This part gives a ball robot's drive wheel its grip on the smooth polycarbonate inside of the ball.
- Seat on the wheel: 15.6 mm across, with two flats 14.4 mm apart and 4.4 mm of length. A flange 17.8 mm across closes its inner end.
- The ball's inner radius is 34.2 mm. The wheel's axis lies level, 10 mm under the ball's centre, and the flange's face stands 24.2 mm from the ball's middle plane.
- The tread must meet the wall 10 mm from the wheel's axis, as the speed ratio depends on it.
- It bears on the wall with 2.6 N, and drives with 0.83 N at most.
- It goes on by hand, without glue, and must not creep round.
- It can't be replaced later, and must not mark the clear wall.
- 100,000 a year.

At the contact the wall slopes: sin⁻¹((10 + 10)/34.2) = 35.8°. A plain cylinder would touch only with its edge, so the tread is slanted to match. It is also crowned to a radius of 8 mm, which keeps the contact near the 10 mm radius when the wheel shifts a little. As moulded, the tread stands 0.3 mm proud along the axis, to allow for its own flattening and the play in the wheel's bore.

Driving needs a friction of 0.83/2.6 = 0.32. Silicone on clean polycarbonate gives more, ages slowly and leaves no marks.

The bore is 15.1 mm across with flats 13.9 mm apart, 0.5 mm under the seat each way. This 3 % stretch holds the tyre without glue, and the flats carry the torque. It also swells the tread by about 0.2 mm in radius, so that on the wheel it stands about 0.4 mm proud. So it misses the 10 mm: it meets the wall about 10.2 mm from the wheel's axis, and lifts that axis to about 9.8 mm under the ball's centre. The wheel's turns for one of the ball change from (10 + 10)/10 = 2 to (9.8 + 10.2)/10.2 = 1.96, or by 2 %. To put this right, the tread's profile must be moulded 0.2 mm nearer the axis, with the bore as it is.

It is pressed from a weighed charge in a simple two-part mould, with a core for the bore.

The model, in FreeCAD:

```python
"""Tyre. The tread is slanted to the shell, and a little rounder.

The wheel's axis is z here. The flange's face lies on z = 0, and z points outward to the shell.
"""

import math
import FreeCAD as App
import Part
from FreeCAD import Vector

BALL_R = 36.5
SHELL_WALL = 2.3
INNER_R = BALL_R - SHELL_WALL
DRIVE_Z = -10
GEAR_X = 18.5
TYRE_Z = 5.7
TYRE_W = 4.4
TYRE_SEAT_R = 7.8
TYRE_FLATS = 14.4
TYRE_STRETCH = 0.5
TREAD_R, TYRE_R = 10, 10.8  # where the tread meets the shell; over all
TREAD_SQUEEZE = 0.3  # how far the tread stands proud along the axis, for its own flattening and the play in the wheel's bore


def sin(degrees):
    return math.sin(math.radians(degrees))


def cos(degrees):
    return math.cos(math.radians(degrees))


def flatted(d, flats):
    """A circle with two flats, which face along y."""
    r, y = d / 2, flats / 2
    x = math.sqrt(r**2 - y**2)
    return Part.Face(Part.Wire([
        Part.Arc(Vector(x, -y, 0), Vector(r, 0, 0), Vector(x, y, 0)).toShape(),
        Part.makeLine(Vector(x, y, 0), Vector(-x, y, 0)),
        Part.Arc(Vector(-x, y, 0), Vector(-r, 0, 0), Vector(-x, -y, 0)).toShape(),
        Part.makeLine(Vector(-x, -y, 0), Vector(x, -y, 0)),
    ]))


def contact(axle_z, radius):
    """Where a wheel of that radius meets the shell: its x, and the slope of the shell there."""
    slope = math.degrees(math.asin((abs(axle_z) + radius) / INNER_R))
    return INNER_R * cos(slope), slope


x, slope = contact(DRIVE_Z, TREAD_R)
z, crown = x + TREAD_SQUEEZE - GEAR_X - TYRE_Z, 8
centre = Vector(TREAD_R - crown * sin(slope), 0, z - crown * cos(slope))
shoulder = Vector(TYRE_R, 0, centre.z + math.sqrt(crown**2 - (TYRE_R - centre.x) ** 2))
toe = Vector(centre.x + math.sqrt(crown**2 - (TYRE_W - centre.z) ** 2), 0, TYRE_W)

tread = Part.Arc(shoulder, Vector(TREAD_R, 0, z), toe).toShape()
sides = Part.makePolygon([toe, Vector(0, 0, TYRE_W), Vector(0, 0, 0), Vector(TYRE_R, 0, 0), shoulder])
profile = Part.Face(Part.Wire([tread] + sides.Edges))
tyre = profile.revolve(Vector(0, 0, 0), Vector(0, 0, 1), 360)
seat = flatted(2 * TYRE_SEAT_R - TYRE_STRETCH, TYRE_FLATS - TYRE_STRETCH)
tyre = tyre.cut(seat.extrude(Vector(0, 0, TYRE_W)))

result = tyre
Part.show(result)
```
